On a robot car, a water hose passes over a wall of circuit boards. This piece supports the hose and braces the wall. Distances are forward from the wall's front face and up from the deck.
- Hose sleeve: 16 mm tube, rising forward at 17°. Its axis is 83 mm up at the wall, and it reaches 36 mm forward.
- Deck, 3 mm thick: slot 12.4 × 3.4 centred 24 mm forward, running forward; 3.4 mm hole at 9.
- Wall, 3 mm thick: upright slot 12.4 × 3.4 centred 58 up; 3.4 mm hole at 26.
- Boards stand on both sides, 24 mm apart, and looms cross between them 14 to 28 mm forward, 31 and 57 mm up.
- A battery cup, 28 high, starts 34.2 mm forward.
- Loads: pupils lift the car by the sleeve, 13 N; plugging in pushes the wall rearward with 10 N, up to 58.5 mm up.
- 1,000 a year.

Bracing a wall and holding a tube above it both want a plate standing edge-on, so the mast is 3 mm acrylic, laser-cut. It is 34 mm deep, all that the battery cup leaves.

The top edge slopes at 17° and touches the sleeve along most of its length. Two 4 × 3 mm slots, 4 mm under that edge, take cable ties round the sleeve.

A 12 mm tongue goes into the deck and another into the wall. In each of these two edges, a T-slot holds an M3 screw and a square nut. The worst lift is 13 N at the sleeve's front end. About the mast's rear corner that is 13 × 36/9 = 52 N on the foot screw, if the wall gives no help. Plugging in at the highest socket asks more: 10 × 58.5/9 = 65 N, if the wall's own foot gives no help. The nut bears on about 6.3 mm² of acrylic, so 10 MPa, where acrylic breaks at about 70.

Two openings of 14 × 22 mm let the looms cross from board to board.

The model, in OpenSCAD:

```openscad
// Hose mast. Braces the wall and carries the hose. x runs rearward and y up; the wall's front face is at x = 12, the deck's top at y = 50.

$fn = 96;

SHEET = 3;
LOWER_Z = 15;
DECK_GAP = 29;
LOWER_TOP = LOWER_Z + SHEET;
UPPER_Z = LOWER_TOP + DECK_GAP;
TOP = UPPER_Z + SHEET;
M3_LASER = 3.4;
PLAY = 0.4;
NUT_AF = 5.5;
SQUARE_H = 1.8;  // DIN 562 M3 square nuts in the T-slots
NUT_IN = 5;
WALL_Y = 12;
TENON = 12;
TANK_H = 54;
LID_T = 2;
HOSE_Y = 42;
HOSE_BEND = 24;
HOSE_RISE = 17;
SLEEVE_D = 16;
SLEEVE_TIES = [22, 40];
MAST_FRONT = -22;
MAST_TAB_Y = -12;
MAST_TAB_Z = 108;
MAST_SCREW_Y = 3;
MAST_SCREW_Z = 76;
LID_TOP = TOP + TANK_H + LID_T;
RUN = [HOSE_Y - HOSE_BEND * (1 - sin(HOSE_RISE)), LID_TOP + HOSE_BEND * cos(HOSE_RISE)];
CORNER_R = 2;
eps = 0.01;

under = RUN - SLEEVE_D / 2 * [sin(HOSE_RISE), cos(HOSE_RISE)];

// Height of the mast's sloping top edge at y.
function edge(y) = under[1] + (under[0] - y) * tan(HOSE_RISE);

module rounded_rectangle(size, r) {
    offset(r) square([size[0] - 2 * r, size[1] - 2 * r], center = true);
}

// A T-slot for an M3 x 12 screw and its square nut, running up from an edge at y = 0.
module nut_trap() {
    translate([0, 5])
        rounded_rectangle([M3_LASER, 12], 1);
    translate([0, NUT_IN + (SQUARE_H + PLAY) / 2])
        square([NUT_AF + 0.3, SQUARE_H + PLAY], center = true);
}

module outline() {
    hull() {
        polygon([[MAST_FRONT, TOP], [WALL_Y, TOP], [WALL_Y, edge(WALL_Y)]]);
        // rounded top front corner
        translate([MAST_FRONT + CORNER_R, edge(MAST_FRONT + CORNER_R) - CORNER_R / cos(HOSE_RISE)])
            circle(CORNER_R, $fn = 360);
    }
    // tenons into the deck and the wall
    translate([MAST_TAB_Y - TENON / 2, TOP - SHEET])
        square([TENON, SHEET + eps]);
    translate([WALL_Y - eps, MAST_TAB_Z - TENON / 2])
        square([SHEET + eps, TENON]);
}

module mast() {
    linear_extrude(SHEET)
        difference() {
            outline();
            translate([MAST_SCREW_Y, TOP])
                nut_trap();
            translate([WALL_Y, MAST_SCREW_Z])
                rotate(90)
                    nut_trap();
            // lead ways
            for (y = [78, 106])
                translate([-9, y])
                    rounded_rectangle([14, 22], 5);
            // slots for the sleeve's ties
            for (along = SLEEVE_TIES)
                translate(RUN)
                    rotate(-HOSE_RISE)
                        translate([-along, -SLEEVE_D / 2 - 5.5])
                            square([4, SHEET], center = true);
        }
}

mast();
```
